A parallel gripper on a lathe-loading robot needs fingers. A robot has two grippers with two jaws each, so 4,800 a year.

Datum: the jaw's front face and the gripper's centre plane, jaws closed. The jaw's face is 22 mm wide and runs from 3 to 23 mm off the centre plane. Two M3 threads lie 9 mm off that plane, at ±6 mm across the width. Each jaw opens 7 mm.

Parts are 4 to 14 mm thick, or round from 10 to 14 mm, and are held 43.5 mm in front of the jaw. Two rubber strips, 26 × 5 × 1 mm, are glued to each finger with a 7 mm gap between them. Closed, the rubbers of the two fingers stand 2 mm apart. The grip force is 40 N, and parts weigh 1 kg. Dry swarf dust.

The finger has the same section all along its width, so it is an extruded profile. 4,800 pieces a year justify the die, and each one is then sawn 28 mm wide and drilled. 6063 extrudes cleanly.

- The section is a hook: a 6 mm foot on the jaw, a 7 mm post, and a head that reaches in over the foot to 2 mm from the centre plane.
- The head covers the M3 screws, so two 6 mm holes run through it for heads and key.
- A 10 mm bar lies on the rubbers' inner edges and dips 0.4 mm past the finger's face. A V-groove 2.5 mm deep gives it room.
- At the post's root 40 N gives 40 × 37.5 / (28 × 7² / 6) = 6.6 MPa, and the post bends about 0.01 mm.

The part in build123d (millimetres):

```python
"""Finger."""

import math
from typing import NamedTuple
from build123d import *

CLEAR = {3: 3.4, 4: 4.5, 5: 5.5, 6: 6.6}  # ISO 273 medium clearance holes
CENTRE = [(0, 0)]
FINGER_HOLES = [(-6, 9), (6, 9)]
FINGER_WIDTH = 28
FINGER_FACE, FINGER_FOOT, FINGER_HOOK, FINGER_TIP = 2, 6, 35, 52
GRIP_AT, VEE = (FINGER_HOOK + FINGER_TIP) / 2, 2.5
FINGER = [(3, 0), (22, 0), (22, 44), (20, 49), (15, FINGER_TIP), (FINGER_FACE, FINGER_TIP), (FINGER_FACE, GRIP_AT + VEE), (FINGER_FACE + VEE, GRIP_AT), (FINGER_FACE, GRIP_AT - VEE),
          (FINGER_FACE, FINGER_HOOK), (11, FINGER_HOOK), (15, 31), (15, FINGER_FOOT), (3, FINGER_FOOT)]  # from the gripper's axis, from the jaw


def spot(at, xy, z, way=1):
    return Plane(at.from_local_coords((*xy, z)), x_dir=at.x_dir, z_dir=at.z_dir * math.copysign(1, way))


def drum(at, d, z0, z1, xy=(0, 0), end_d=None):
    """A cylinder, or a cone if it ends on another diameter."""
    foot = spot(at, xy, z0, z1 - z0)
    return Solid.make_cylinder(d / 2, abs(z1 - z0), foot) if end_d is None else Solid.make_cone(d / 2, end_d / 2, abs(z1 - z0), foot)


class Feature(NamedTuple):
    kind: str
    name: str
    at: Plane
    size: object
    z0: float
    z1: float
    points: list


FEATURES = []


def machine(feature, solids):
    FEATURES.append(feature)
    add(solids, mode=Mode.SUBTRACT, clean=False)


def bore(name, at, d, z0, z1, points=CENTRE, kind="bore"):
    machine(Feature(kind, name, at, d, z0, z1, points), [drum(at, d, z0, z1, p) for p in points])


with BuildPart() as finger:
    with BuildSketch(Plane.YZ):
        Polygon(*FINGER, align=None)
    extrude(amount=FINGER_WIDTH / 2, both=True)
    bore("key ways", Plane.XY, 6, FINGER_TIP, FINGER_HOOK - 2, FINGER_HOLES)
    bore("screw holes", Plane.XY, CLEAR[3], FINGER_FOOT, 0, FINGER_HOLES)

result = finger.part
```
